When a circuit breaker's closing spring is charged, two cams lift a lever through one roller on each side; the roller needs a pivot. The lever's plate is 4 mm thick with an 8 mm hole. The roller is 24 mm in diameter and 6.2 wide, with a 10 mm bore, and must run in line with a 6 mm cam whose near face stands 4.6 mm from the plate. Each roller presses with up to 550 N, turns slowly, and has to last 10,000 charges on its first grease. A standard retaining clip for a 10 mm shaft holds it on. Make 8,000 a year.

The roller hangs beside the plate, so the pivot is a cantilever. From the plate's face to the roller's middle is 7.6 mm; 550 N there bends the 8 mm spigot with 550 x 7.6 / 50 = 83 MPa, modest for C45.

A 15 mm collar, 4.4 mm long, seats on the plate and sets the roller opposite the cam. The spigot is 4 mm long, the plate's full thickness, and 0.03 mm over size, so it presses in and needs no nut on the other side.

The running seat is 9.95 mm in diameter and 6.4 long, which gives the roller 0.2 mm of end play before the clip's 8 mm groove. The end has a small lead-in.

All steps share one axis, so the stud is turned and grooved. It is then hardened, and race and spigot are ground: one for wear, the other for its press fit.

The model, in FreeCAD:

```python
"""Roller stud."""

import FreeCAD as App
import Part
from FreeCAD import Vector

TIGHT = 0.03  # interference of pressed pins, studs and bushes


def turned(*corners):
    """Revolves a (radius, z) outline about z."""
    points = [Vector(radius, 0, z) for radius, z in corners]
    face = Part.Face(Part.makePolygon(points + points[:1]))
    return face.revolve(Vector(0, 0, 0), Vector(0, 0, 1), 360)


def stepped(start, *steps, lead=0.4):
    """A shaft along z from (diameter, end) steps, with a lead-in at both ends."""
    corners, z = [], start
    for diameter, end in steps:
        corners += [(diameter / 2, z), (diameter / 2, end)]
        z = end
    first, last = corners[0][0], corners[-1][0]
    return turned((0, start), (first - lead, start), (first, start + lead), *corners[1:-1], (last, z - lead), (last - lead, z), (0, z))


CLIPS = {4: (3.2, 7, 0.6), 6: (5, 11, 0.7), 8: (7, 14, 0.9), 10: (8, 16, 1), 12: (10, 20, 1.2)}  # DIN 6799 by shaft: groove, outside, thickness


def clipped_end(shaft, at):
    """The steps of a running seat that ends in a clip groove."""
    groove, _, thickness = CLIPS[shaft]
    return (shaft - 0.05, at), (groove, at + thickness + 0.05), (shaft - 0.05, at + thickness + 0.15 * shaft + 0.5)


d = 10
spigot = 8 + TIGHT
seat = 4
collar = 4.4
neck = 6.4

stud = stepped(-seat, (spigot, 0), (1.5 * d, collar), *clipped_end(d, collar + neck), lead=0.3)

result = stud
Part.show(result)
```
